Pusher propeller for the left motor of a 24 g airplane; 50,000 a year.

Requirements:
- It turns clockwise seen from behind and pushes forward, toward its motor.
- The motor gives 0.58 mN·m at 40,000 rpm. At least 0.12 N of standing thrust is wanted.
- The shaft is 0.8 mm in diameter and stands 4.5 mm out of the motor's face. A boss of 2.2 mm diameter round it is 0.5 mm high and must not be touched.
- A second propeller of the same size turns on a parallel axis 38 mm away.
- The foam wing ends 2.1 mm ahead of the motor's face, but from 22.5 mm outboard of the shaft it runs on aft, beside the propeller.
- It is pushed on by hand tool with up to 15 N, must stay on in flight, and should be kind to fingers and survive knocks.

Thrust for a given power grows with diameter, and the neighbour's axis at 38 mm caps that. I take 35 mm, which leaves 3 mm between the tips. With half of the 2.4 W shaft power going into the air, it gives about 0.15 N.

Polypropylene bends where a stiffer plastic would snap, and it moulds in one shot. There are two blades, widest at about two thirds of the radius. They twist from about 33° at the hub to about 15° at the tip, because the tip moves faster. They thin from about 1 to 0.8 mm along the middle, and their edges are about 0.5 mm at the thinnest, which still fills.

The hub is 3.5 mm across and 5 mm long. Its blind bore is 3.7 mm deep, so the shaft's end stops it 0.8 mm from the motor's face, clear of the boss. Three crush ribs grip the shaft, and the thrust pushes the hub on rather than off.

CAD program (CadQuery, mm):

```python
"""Left propeller. z runs aft along the shaft from the hub's mouth, which sits 0.8 mm behind the motor's face."""

from math import radians, tan
import cadquery as cq

BORE_PLAY, RIB_R, RIB_GRIP = 0.06, 0.4, 0.2
SHAFT_D = 0.8
PROP_D, HUB_D, HUB_L, BLADE_Z = 35, 3.5, 5, 1.7
HUB_BORE_L, HUB_GRIP = 3.7, 0.1  # the shaft's end stops the hub clear of the motor's nose
BLADE_PLAN = [(0.9, 1.1), (2, 1.3), (5, 2.35), (8, 3.05), (11.5, 3.4), (14.5, 3.1), (16.6, 1.9)]  # radius, half width
BLADE_ROWS = [(0.6, 34, 1.2), (5, 29, 1), (9.5, 23, 0.9), (14, 18, 0.8), (18.5, 14, 0.8)]
BLADE_HALF, BLADE_LAND, BLADE_CAMBER = 4.5, 0.3, 0.5


def turned(profile):
    """A round part from its profile (radius, height)."""
    return cq.Workplane("XZ").polyline(profile).close().revolve(360, (0, 0, 0), (0, 1, 0))


def ribbed_bore(d, depth, grip=RIB_GRIP):
    """The room of a press fit for a shaft of diameter d, from the plane of its mouth inward: a straight bore with a lead-in and three crush ribs."""
    radius, rib_at = (d + BORE_PLAY) / 2, (d - grip) / 2 + RIB_R
    ribs = cq.Workplane("XY").polarArray(rib_at, 60, 360, 3).circle(RIB_R).extrude(depth)
    lead_in = turned([(0, 0), (radius + 0.15, 0), ((d - grip) / 2 - 0.05, 0.6), (0, 0.6)])
    return cq.Workplane("XY").circle(radius).extrude(depth).cut(ribs).union(lead_in)


def camber_line(angle, hand, rise=0, edge_rise=0):
    """Three points of a blade's section (across, along the shaft); it is hollow toward the rear."""
    slope = -hand * tan(radians(angle))
    return [(y, BLADE_Z + slope * y + lift) for y, lift in ((-BLADE_HALF, BLADE_CAMBER + edge_rise), (0, rise), (BLADE_HALF, BLADE_CAMBER + edge_rise))]


def propeller(hand):
    """Pushes toward -z when it turns about +z (hand 1) or the other way (-1)."""
    sections = []
    for radius, angle, thick in BLADE_ROWS:
        front, rear = (camber_line(angle, hand, way * thick / 2, way * BLADE_LAND / 2) for way in (-1, 1))
        sections.append(
            cq.Workplane("YZ", origin=(radius, 0, 0))
            .moveTo(*front[0])
            .threePointArc(front[1], front[2])
            .lineTo(*rear[2])
            .threePointArc(rear[1], rear[0])
            .close()
            .val()
        )
    plan = (
        cq.Workplane("XY", origin=(0, 0, -HUB_L))
        .spline([*BLADE_PLAN, (PROP_D / 2, 0), *[(r, -w) for r, w in reversed(BLADE_PLAN)]])
        .close()
        .extrude(3 * HUB_L)
    )
    blade = cq.Workplane(obj=cq.Solid.makeLoft(sections)).intersect(plan)

    hub = turned([(0, 0), (HUB_D / 2 - 0.05, 0), (HUB_D / 2, BLADE_Z), (HUB_D / 2 - 0.1, HUB_L), (0, HUB_L)])
    return (
        hub.faces(">Z").edges().fillet(1)
        .union(blade)
        .union(blade.rotate((0, 0, 0), (0, 0, 1), 180))
        .cut(ribbed_bore(SHAFT_D, HUB_BORE_L, HUB_GRIP))
    )


result = propeller(-1)
```
